A round robot's touch bumper ends 26 mm above the floor, but the flat of the fixed floor pan behind it hangs down to 20 mm, so low obstacles would reach the pan unfelt; this part extends the bumper down to the pan's level. It joins the bumper's flat underside, a band between 192.6 and 198 mm radius about the robot's axis that spans 57 degrees to each side of the front. The bumper moves back 6 mm, until its foot meets the edge of the floor plate above the pan, and swings 1.2 degrees. The pan is 3 mm thick, and its edge lies at 186 mm radius behind the bumper and at 191 mm beside it. Plate and pan are open at the front for the casters, up to 66 mm to each side of the middle. Behind the casters the pan's suction nozzle hangs down to 10 mm. Touches are about 10 N, in a wet, dirty place; 1,000 a year are needed.

To feel what the flat of the pan would hit behind the bumper, the lip reaches down to exactly 20 mm, as a solid curved strip about 6 mm high that covers the bumper's full 114 degrees. It does not feel everything: things 10 to 20 mm high pass under it and can reach the nozzle, and the lip ends 165 mm to each side of the middle, while the pan reaches 191 mm.

Its top is 3.9 mm wide, from 192.6 to 196.5 mm radius, and is glued to the bumper along some 390 mm, ample for a 10 N touch. Toward the floor the inner side leans outward to 193.2 mm. The tightest place is where the pan's edge begins, 66 mm from the middle: level with the pan's top the lip's inner side is at 192.9 mm, which leaves 7.4 mm along the stroke, so 1.4 mm remains after the full stroke.

It is injection-moulded in ABS, which is tough and glues well. The section has no undercut: both sides taper toward the floor, so the mould opens straight up and down. The gate goes on the top face, where the glue hides its mark. The lower outer edge is rounded by 1 mm.

CAD program (build123d, mm):

```python
"""Bumper lip. It moves with the bumper, and feels for what is as low as the floor pan."""

import math
from build123d import *

def polar(r, bearing):
    return r * math.sin(math.radians(bearing)), -r * math.cos(math.radians(bearing))


SKIRT_Z = 20
BUMPER_R = 198
BUMPER_Z = 26
BUMPER_TO = 57
LIP_R = 196.5
PLATE_R = 187
CASTER_WELL = [(60, -108), (77, -126), (77, -160), (66, -171), (66, -200)]
BUMPER_TRAVEL = 6


def facing(bearing, r=0, z=0):
    """The upright plane that looks out at that bearing."""
    return Plane((*polar(r, bearing), z), x_dir=(*polar(1, bearing + 90), 0), z_dir=(*polar(1, bearing), 0))


def outline(points, plane=Plane.XY):
    """A closed sketch through (x, y) or (x, y, corner radius)."""
    with BuildSketch(plane) as sketch:
        with BuildLine():
            Polyline([p[:2] for p in points], close=True)
        make_face()
        for x, y, r in (p for p in points if len(p) == 3):
            fillet(sketch.vertices().sort_by_distance((x, y, 0))[0], r)
    return sketch.sketch


def turn(profile, start=0, end=360, mode=Mode.ADD):
    """Revolves an (r, z) profile about z, from one bearing to another."""
    revolve(outline(profile, facing(start - 90)), Axis.Z, end - start, mode=mode)


FOOT_R = math.hypot(CASTER_WELL[-1][0], math.sqrt(PLATE_R**2 - CASTER_WELL[-1][0]**2) + BUMPER_TRAVEL)  # the bumper's foot stops on the floor plate's edge
BUMPER_SOLE = [(FOOT_R, BUMPER_Z + 0.1), (LIP_R, BUMPER_Z + 0.1 * (BUMPER_R - LIP_R) / (BUMPER_R - FOOT_R))]

with BuildPart() as lip:
    turn([*BUMPER_SOLE, (LIP_R - 0.1, SKIRT_Z, 1), (FOOT_R + 0.6, SKIRT_Z)], -BUMPER_TO, BUMPER_TO)

result = lip.part
```
